In a position sensor, a pickup coil must stay exactly under a thin wire that carries a sound wave, and this bracket holds the coil and its neighbours on the circuit board. From the coil's centre on the board's face, with x along the wire and y across: the coil is 5 mm across and 3 high; a magnet of 3 x 2 mm stands at (0, 5.2); a 1 mm pin, soldered to wire and board, passes at (6, 0); and the wire's 4 mm tube, which ends at x = -4.5, is bonded on with its axis 8.2 mm above the board. A 2.2 mm tapping screw comes up through the board at (-7.5, 6.5). A steel hood covers x = ±4.2 and leaves 4.7 mm of height, between y = -4.3 and 9.8. All this slides along x into a sealed housing, where the tube runs in a channel: its walls come down to 5.6 mm above the board within y = ±3.5, and leave a slot 3 mm wide under the tube's middle. The housing reaches 60 °C; forces are slight, and 1,000 a year are needed.

Five small seats in fixed relation call for one moulding. PBT with glass takes up little moisture, so the coil stays in place, and it stands the brief heat of soldering the pin beside it.

A base 1.4 mm thick joins three round wells, 4.2 mm high, which leaves 0.5 mm under the hood. Coil and magnet get 0.1 mm of play for adhesive and lie level with the wells' tops. The pin has a 1.2 mm hole right through. The walls round the wells are about 1.2 mm.

The tube's saddle must be taller than the hood allows, so it stands outside it, from x = -13 to -5. It is 2.4 mm wide at its foot and drafted by 1°, which leaves 0.4 mm on each side in the housing's slot, and has a hollow 0.15 mm larger in radius than the tube for the bond. The screw's boss is also outside the hood, 5.6 mm high with a 1.8 mm pilot hole.

The model, in OpenSCAD:

```openscad
// Pickup bracket. Lies on the board (z = 0), with the coil's well at its origin. The waveguide's tube is bonded in its saddle.

$fn = 96;
eps = 0.01;

STROKE = 250;
DRAFT = 1;
GUIDE_AT = [-40, 20.4];
SHEATH_D = 4;
BOARD_T = 1.6;
BOARD_Z = 10.6;
BOARD_TOP = BOARD_Z + BOARD_T;
BRACKET_SCREW = [152.5, -33.5];
BOARD_PILOT_D = 1.8;
BOSS_W = 4.8;
BOSS_H = 5.6;
NULL_ZONE = 35;  // from the end of the stroke to the pickup
COIL_X = STROKE / 2 + NULL_ZONE;
SADDLE_X = [COIL_X - 13, COIL_X - 5];
SADDLE_W = 2.4;
ANCHOR_X = COIL_X + 6;
BIAS_Y = -34.8;
BRACKET_T = 1.4;
BRACKET_H = 4.2;
BRACKET_Y = [-44, -30.5];
COIL_D = 5;
COIL_H = 3;
BIAS_MAGNET = [3, 2];
ANCHOR_D = 1;

y0 = GUIDE_AT[0];
x0 = SADDLE_X[0] - COIL_X;
x1 = SADDLE_X[1] - COIL_X;
anchor = ANCHOR_X - COIL_X;
bias = BIAS_Y - y0;
axis = GUIDE_AT[1] - BOARD_TOP;
front = BRACKET_Y[0] - y0;
back = BRACKET_Y[1] - y0;
screw = [BRACKET_SCREW[0] - COIL_X, BRACKET_SCREW[1] - y0];
corner_r = 1.5;
lap = 0.002;  // the plate's edge stands this far outside the saddle's foot

// A quarter turn about c, counterclockwise from the angle a
function corner(c, a) = [for (i = [0:24]) c + corner_r * [cos(a + i * 90 / 24), sin(a + i * 90 / 24)]];

module plate() {
    left = x0 + 2;
    right = anchor + 2.5;
    edge = -SADDLE_W / 2 - lap;
    linear_extrude(BRACKET_T)
        polygon(concat(
            [[left, edge], [x1, edge]],
            corner([x1 + corner_r, front + corner_r], 180),
            corner([right - corner_r, front + corner_r], 270),
            corner([right - corner_r, back - corner_r], 0),
            corner([left + corner_r, back - corner_r], 90)
        ));
}

module saddle() {
    height = axis - SHEATH_D / 2 + 0.5;
    inset = height * tan(DRAFT);
    foot = SADDLE_W / 2;
    top = foot - inset;
    difference() {
        polyhedron(
            points = [
                [x0, -foot, 0], [x1, -foot, 0], [x1, foot, 0], [x0, foot, 0],
                [x0 + inset, -top, height], [x1 - inset, -top, height],
                [x1 - inset, top, height], [x0 + inset, top, height]
            ],
            faces = [
                [0, 1, 2, 3], [4, 5, 1, 0], [7, 6, 5, 4],
                [5, 6, 2, 1], [6, 7, 3, 2], [7, 4, 0, 3]
            ]
        );
        translate([x0 - eps, 0, axis])
            rotate([0, 90, 0])
                cylinder(r = SHEATH_D / 2 + 0.15, h = x1 - x0 + 2 * eps);
    }
}

difference() {
    union() {
        plate();
        for (b = [[0, 0, COIL_D + 2.4], [0, bias, BIAS_MAGNET[0] + 2.4], [anchor, 0, ANCHOR_D + 2.6]])
            translate([b[0], b[1], 0])
                cylinder(d = b[2], h = BRACKET_H);
        saddle();
        translate([screw[0], screw[1], 0])
            cylinder(r1 = BOSS_W / 2 + 0.1, r2 = BOSS_W / 2, h = BOSS_H);
    }
    translate([screw[0], screw[1], -eps])
        cylinder(d = BOARD_PILOT_D, h = BOSS_H + 2 * eps);
    // wells for the coil and the bias magnet
    for (w = [[0, 0, COIL_D + 0.1, COIL_H], [0, bias, BIAS_MAGNET[0] + 0.1, BIAS_MAGNET[1]]])
        translate([w[0], w[1], BRACKET_H - w[3]])
            cylinder(d = w[2], h = w[3] + eps);
    // the anchor's hole goes through
    translate([anchor, 0, -eps])
        cylinder(d = ANCHOR_D + 0.2, h = BRACKET_H + 2 * eps);
}
```
